- Gives a pool robot its grip on wet tiles, vinyl and concrete, on floors and on walls.
- Datum: the wheel's inner flange, z outward.
- Rim: radius 95.8 mm at z = 0, falling to 95.4 mm at z = 41. The flange at z = 0 and a hubcap at z = 41 both reach a radius of 99 mm.
- Running radius: 103 mm, since the brush height depends on it.
- Drive force at the tread: up to 82 N. Under water the whole robot presses down with only about 10 N, so a film of water or slime must be able to escape.
- It is pushed on by hand from the outer side, and replaced when worn.
- Chlorine, salt, sun, rough concrete.
- Four per robot, 80,000 a year.

Light contact on wet walls needs a soft, grippy tread, and concrete asks for wear resistance. TPU gives both and can be injection moulded at this volume.

- The bore is 1.6 mm smaller in radius than the rim, a stretch of 1.7%. With a modulus near 20 MPa and a section of about 270 mm² the tyre pulls with some 92 N. That presses on the rim with 2π × 92 = 580 N in all, so a friction of 0.3 holds about 170 N there against the 82 × 103 / 95.8 = 88 needed. No glue is used, so it can be replaced.
- The tread is moulded at a radius of 101.5 mm, 1.5 mm under the running radius, since the rim stretches it outward: its 7.3 mm of thickness shrinks only to 7.2 there, so it runs at 95.8 + 7.2 = 103 mm. Moulded at 103 mm it would run at 104.5, and the brush, which reaches 1.3 mm below a 103 mm tyre, would hang 0.2 mm clear of the floor.
- Flange and hubcap hold it sideways.
- The tread has two rows of 48 blocks, about 1.6 mm high, with wedge-shaped gaps between them that let water out.
- The rows are staggered by half a pitch, so one has a block down where the other has a gap.
- A 6 mm groove between the rows holds a chain of smaller pads.
- Four slides form the tread.

CAD program (CadQuery, mm):

```python
"""Tyre. Origin on the wheel's flange: two rows of tread blocks, and a chain of pads in the groove between them. It is stretched 1.7% over the rim."""

import cadquery as cq

WHEEL_R = 103  # running radius, on the rim
TREAD_R = WHEEL_R - 1.5  # as moulded, before the rim stretches it
WHEEL_X = 169
HUBCAP_X = 212
RIM_R = 95.8
FLANGE_WIDTH = 2
TREAD_BLOCKS, TREAD_DEPTH, TREAD_GROOVE = 48, 1.8, 6

width, low, half = HUBCAP_X - WHEEL_X - FLANGE_WIDTH, TREAD_R - TREAD_DEPTH, TREAD_GROOVE / 2
mid = width / 2
notch = [(low + 0.2, -0.3), (low + 0.2, 0.3), (TREAD_R + 1.2, 3.7), (TREAD_R + 1.2, -3.7)]
groove = [(TREAD_R, half + 1.5), (low, half), (low, half - 1), (TREAD_R - 0.4, half - 1.8)]
section = [
    (RIM_R - 1.6, 0),
    (TREAD_R - 1, 0),
    (TREAD_R, 8),
    *((r, mid - z) for r, z in groove),
    *((r, mid + z) for r, z in groove[::-1]),
    (TREAD_R, width - 8),
    (TREAD_R - 1, width),
    (RIM_R - 2.03, width),
]

tyre = (
    cq.Workplane("XZ")
    .polyline(section)
    .close()
    .revolve(360, (0, 0, 0), (0, 1, 0))
    .faces("<Z or >Z")
    .edges(cq.selectors.RadiusNthSelector(-1))
    .fillet(2.5)
)

rows = [(-1, mid - half + 0.4), (mid - half + 0.6, mid + half - 0.6), (mid + half - 0.4, width + 1)]
for k, (z0, z1) in enumerate(rows):
    gap = cq.Workplane("XY").polyline(notch).close().extrude(z1 - z0).val()
    gaps = (
        cq.Workplane("XY", origin=(0, 0, z0))
        .polarArray(0, 90 * k / TREAD_BLOCKS, 360, TREAD_BLOCKS)
        .eachpoint(lambda loc: gap.moved(loc))
    )
    tyre = tyre.cut(gaps)

result = tyre
```
